Technicians grip this part to unplug a relay, and look through it at the contacts and a flag.
- Datum: the centre of the base's ledge, 34.5 mm square. Up is away from the pins.
- A rim, 31.8 mm square, stands on the ledge. Left and right, 8.8 mm wide catches reach 16.55 mm from the centre, undersides 3.65 mm up. Four pads, 6.6 mm high, reach 16.09 mm to the front and back and hold the cover without play.
- Room: 38 x 38 mm, 56.8 mm up. Contents reach 47.5 mm.
- The flag's rod, 1.7 x 23 mm, lies 19.2 mm up and 14.85 mm in front. It must be free to turn, and to slide up and down but not front to back.
- The flag's bar, 13.2 mm wide, lies 12.1 to 15.1 mm in front and moves 3 mm back when switched. Only then may it show from above.
- The armature rocks on the yoke's edge, kept in place by horns 1.25 mm high, and the cover must stop it from jumping off them if it is knocked. At rest its carrier, 27.5 to 35.8 mm up and 8.5 to 12.6 mm either side, comes to 11.4 mm in front.
- The contact block (top 11.2 mm up, front corners) and yoke shoulders (36.6 mm up, 10 to 13 mm either side, at the back) may lift 0.5 mm at most.
- 100 N pull; 250 V inside; 55 °C.
- 500,000 a year.

Clear, flame-retardant polycarbonate shows the contacts and is tough enough to be gripped and pulled. The cover is a 34.5 mm square box, 50 mm high, with 1.2 mm walls and half a degree of draft.

Two side windows snap over the catches, which overlap the wall by 0.5 mm. A 100 N pull gives 100 / (2 × 8.8 × 0.5) = 11 MPa if they bed fully. The windows flare outward, so an edge bears first; this needs a test. Each window takes a slide in the mould.

Ribs hang from the ceiling, along the mould's pull:
- The front pair ends in forks, 1.9 mm wide, that guide the flag's rod. Higher up it stands 0.4 mm in front of the carrier, to keep a knocked armature on its horns.
- The others stop 0.2 mm above block and yoke, so neither can work out. The cover itself can rise 0.2 mm before its windows meet the catches, so block and yoke can lift 0.4 mm. With a gap of 0.4 mm under the ribs they could lift 0.6 mm, which is 0.1 mm too much.

On top, 90° grooves throw light back and hide the flag. A smooth slit, 12 x 1.2 mm and centred 10.5 mm in front, stays clear, and the bar lies under it only when switched. The front rib of the label field is only 2.6 mm long, so that it stops beside the grooves. At 7.5 mm, the length of the back one, it would cross the grooves and fill them, and about 1.8 x 0.8 mm of the bar would show through it at rest. The bevelled mouth leads the flag in during assembly.

The model, in CadQuery:

```python
"""Cover. From the centre of the ledge, x runs up, y across and z to the front."""

import math

import cadquery as cq

DRAFT, ROUND_DRAFT = 0.5, 0.7
SIDES = (1, -1)
SIDE, HEIGHT, WALL = 34.5, 50, 1.2
INNER = SIDE / 2 - WALL
WINDOW_X, WINDOW_L, WINDOW_W = 5, 2.9, 9.2
RIB_Y, RIB_Z, BACK_RIB_Y = 9.8, 11.6, 12.6
PATCH_W, PATCH_Z, GROOVE_PITCH, GROOVE_H = 19.2, 9, 0.4, 0.18
SLIT_W, SLIT_H, SLIT_Z = 12, 1.2, 10.5
MARK_H, GATE_Y, GATE_D = 0.3, -7, 2
DECK_X = 11.2
SHOULDER_X = 36.6
HINGE_X = 40.9
ROD_X = 19.2
ROD_Z = 14.85
ROD_D = 1.7
FLAG_PLAY = 0.2  # running fit of the rod in its forks


def windows():
    """The two flared openings of the cover that snap over the catches."""
    depth = WALL + 0.5
    flare = 2 * depth * math.tan(math.radians(20))
    return (
        cq.Workplane("XZ", origin=(WINDOW_X, 0.3 - INNER, 0))
        .rect(WINDOW_L, WINDOW_W)
        .workplane(offset=depth)
        .rect(WINDOW_L + flare, WINDOW_W + flare)
        .loft(ruled=True)
        .mirror("XZ", union=True)
    )


# Looks down from the ceiling to the mouth; the sketch's own y runs to the front
ceiling = cq.Plane(origin=(HEIGHT - WALL, 0, 0), xDir=(0, -1, 0), normal=(-1, 0, 0))
jaw, fork = ROD_Z - (ROD_D + FLAG_PLAY) / 2, ROD_X + ROD_D

# Front ribs, forked for the rod of the flag; over the carrier they keep a knocked armature on its horns
rib_top = INNER + 0.35
ribs = (
    cq.Workplane(ceiling)
    .pushPoints([(side * RIB_Y, (RIB_Z + rib_top) / 2) for side in SIDES])
    .rect(1.8, rib_top - RIB_Z)
    .extrude(HEIGHT - WALL - (ROD_X - 1.4), taper=DRAFT)
)
ribs = ribs.cut(
    cq.Workplane("XZ")
    .polyline([(fork, jaw), (fork, 2 * ROD_Z - jaw), (ROD_X - 0.5, 2 * ROD_Z - jaw), (ROD_X - 1.5, INNER),
               (ROD_X - 1.5, jaw - 1), (ROD_X - 0.5, jaw)])
    .close()
    .extrude(SIDE / 2, both=True)
)
# Ribs in the front corners, over the contact block
ribs = ribs.union(
    cq.Workplane(ceiling)
    .pushPoints([(side * (INNER - 0.6), INNER - 0.6) for side in SIDES])
    .circle(1.4)
    .extrude(HEIGHT - WALL - (DECK_X + 0.2), taper=ROUND_DRAFT)
)
# Stepped back ribs, over the shoulders of the yoke
for end, depth in ((SHOULDER_X + 0.2, 3.4), (HINGE_X, 4.4)):
    profile = (
        cq.Sketch()
        .push([(side * BACK_RIB_Y, depth / 2 - INNER - 0.2) for side in SIDES])
        .rect(1.6, depth)
        .reset()
        .vertices()
        .fillet(0.5)
    )
    ribs = ribs.union(
        cq.Workplane(ceiling).placeSketch(profile).extrude(HEIGHT - WALL - end, taper=DRAFT)
    )

# Prisms of 90 degrees throw the light back and hide the flag, but for a clear slit
prisms = (
    cq.Workplane("XY", origin=(HEIGHT, 0, PATCH_Z))
    .rarray(GROOVE_PITCH, GROOVE_PITCH, 1, round(PATCH_W / GROOVE_PITCH))
    .polygon(4, 2 * GROOVE_H)
    .extrude(SIDE / 2 - PATCH_Z)
    .cut(cq.Workplane("XY", origin=(HEIGHT, 0, SLIT_Z)).box(1, SLIT_W, SLIT_H))
)

cover = (
    cq.Workplane("YZ")
    .rect(SIDE, SIDE)
    .extrude(HEIGHT, taper=DRAFT)
    .edges("not <X")
    .fillet(0.5)
)
cavity = cq.Sketch().rect(2 * INNER, 2 * INNER).vertices().fillet(0.8)
cover = (
    cover.cut(cq.Workplane("YZ").placeSketch(cavity).extrude(HEIGHT - WALL, taper=DRAFT))
    .faces("|X")
    .faces(">X[-2]")
    .edges()
    .fillet(0.3)
)
# The mouth is bevelled, to lead the flag in
mouth = cq.Sketch().rect(2 * INNER + 1, 2 * INNER + 1).vertices().fillet(1.5)
cover = (
    cover.cut(cq.Workplane("YZ").placeSketch(mouth).extrude(1.5, taper=25))
    .union(ribs)
    .cut(windows())
    .cut(prisms)
)
# Ribs at two corners of the label field, and the gate in its dimple
dimple = cq.Solid.makeCone(
    GATE_D - 0.2, GATE_D, 0.2, pnt=cq.Vector(HEIGHT - 0.2, GATE_Y, 0), dir=cq.Vector(1, 0, 0)
)
marks = (
    cq.Workplane("YZ", origin=(HEIGHT - 0.2, 0, 0))
    .pushPoints([(side * 13.2, -side * 5) for side in SIDES])
    .slot2D(10, 0.8, 90)
    .moveTo(8.5, -13.2)
    .slot2D(7.5, 0.8)
    .moveTo(-10.95, 13.2)  # short, to stop beside the prisms
    .slot2D(2.6, 0.8)
    .moveTo(GATE_Y, 0)
    .circle(GATE_D / 2)
    .extrude(MARK_H + 0.2)
)
cover = cover.cut(cq.Workplane(obj=dimple)).union(marks)

result = cover
```
